This shaft winds a gramophone's mainspring from the inside. Its datum is the main wheel's middle plane, positive to the right. It turns in two 10 mm bronze bushes, from -22.2 to -12.2 and from 43 to 53 mm. Between them the wheel and the spring's barrel turn on it, in 10 mm bores from -12 to 3 and from 39 to 40.5. The spring lies between 3 and 39; its inner coil is made for a 16 mm core and hooks on a stud with a 4 mm shank, 10 long, at 21. A ratchet with a 7.2 mm square hole sits from 56.3 to 61.3, then a winding wheel with a 7 mm square hole up to 74.3, held by a washer and an M4 screw. The torque is 3.6 N m for every record, doubled when the crank is released. The bearings are greased. Yearly need: 200.

All of the spring's 3.6 N m passes through the square, so that is the section to check. At 6.95 mm across flats, with an M4 thread down its middle, it sees about 55 MPa in shear, or 110 when the load doubles. Alloy steel 42CrMo4 takes that for good.

I turn the arbor from 16 mm bright bar. The bar's own size is left as the core, 35.5 mm long, with 0.25 mm free at each end of the spring's space. The journals are 9.97 mm, for 0.03 mm of clearance in the bushes and in the wheel and barrel.

The square is milled from 56.3 mm to the end, at 74.0. That is 0.3 mm short of the winding wheel's face, so the washer clamps the wheel and not the shaft. A 4 mm hole is reamed right across the core at 21 mm, and the hook stud is pressed in.

The part in FreeCAD (millimetres):

```python
"""Arbor."""

import FreeCAD as App
import Part
from FreeCAD import Vector

RUN = 0.03  # a shaft's clearance
CHEEK_T = 10
ARBOR_D, ARBOR_CORE, SQUARE = 10, 16, 7
MAIN_T = 6
BARREL_DEPTH = 36
HOOK_X = (MAIN_T + BARREL_DEPTH) / 2
HOOK_SHANK = 4
LEFT_CHEEK_X = -25.2
RIGHT_CHEEK_X = 46
RATCHET_T = 5
RATCHET_X = RIGHT_CHEEK_X + CHEEK_T + 0.3
WINDING_HUB = 6
WINDING_T = 7
WINDING_X = RATCHET_X + RATCHET_T + WINDING_HUB
PITCH = {4: 0.7}


def tap_drill(d):
    return round(d - PITCH[d], 2)


def tapped(d, length):
    """The cutter of a tapped hole, going down from the origin."""
    r, depth = tap_drill(d) / 2, length + 3 * PITCH[d]
    thread = Part.makeCylinder(d / 2, length, Vector(0, 0, -length))
    drill = Part.makeCylinder(r, depth - length, Vector(0, 0, -depth))
    tip = Part.makeCone(0, r, 0.6 * r, Vector(0, 0, -depth - 0.6 * r))
    return thread.multiFuse([drill, tip])


ARBOR_END = WINDING_X + WINDING_T - 0.3

r, core, start, stop = (ARBOR_D - RUN) / 2, ARBOR_CORE / 2, MAIN_T / 2 + 0.25, MAIN_T / 2 + BARREL_DEPTH - 0.25

bottom = LEFT_CHEEK_X + 2
shaft = Part.makeCylinder(r, RATCHET_X - bottom, Vector(0, 0, bottom))
arbor = shaft.fuse(Part.makeCylinder(core, stop - start, Vector(0, 0, start)))
arbor = arbor.makeFillet(0.6, [e for e in arbor.Edges if e.BoundBox.ZMax < bottom + 0.01])

side = SQUARE - 0.05
square = Part.makeBox(side, side, ARBOR_END - RATCHET_X, Vector(-side / 2, -side / 2, RATCHET_X))

hook_bore = Part.makeCylinder(
    HOOK_SHANK / 2, 2 * ARBOR_CORE, Vector(0, -ARBOR_CORE, HOOK_X), Vector(0, 1, 0)
)

tap = tapped(4, 10)
tap.translate(Vector(0, 0, ARBOR_END))

result = arbor.fuse(square).cut(hook_bore).cut(tap).removeSplitter()
Part.show(result)
```
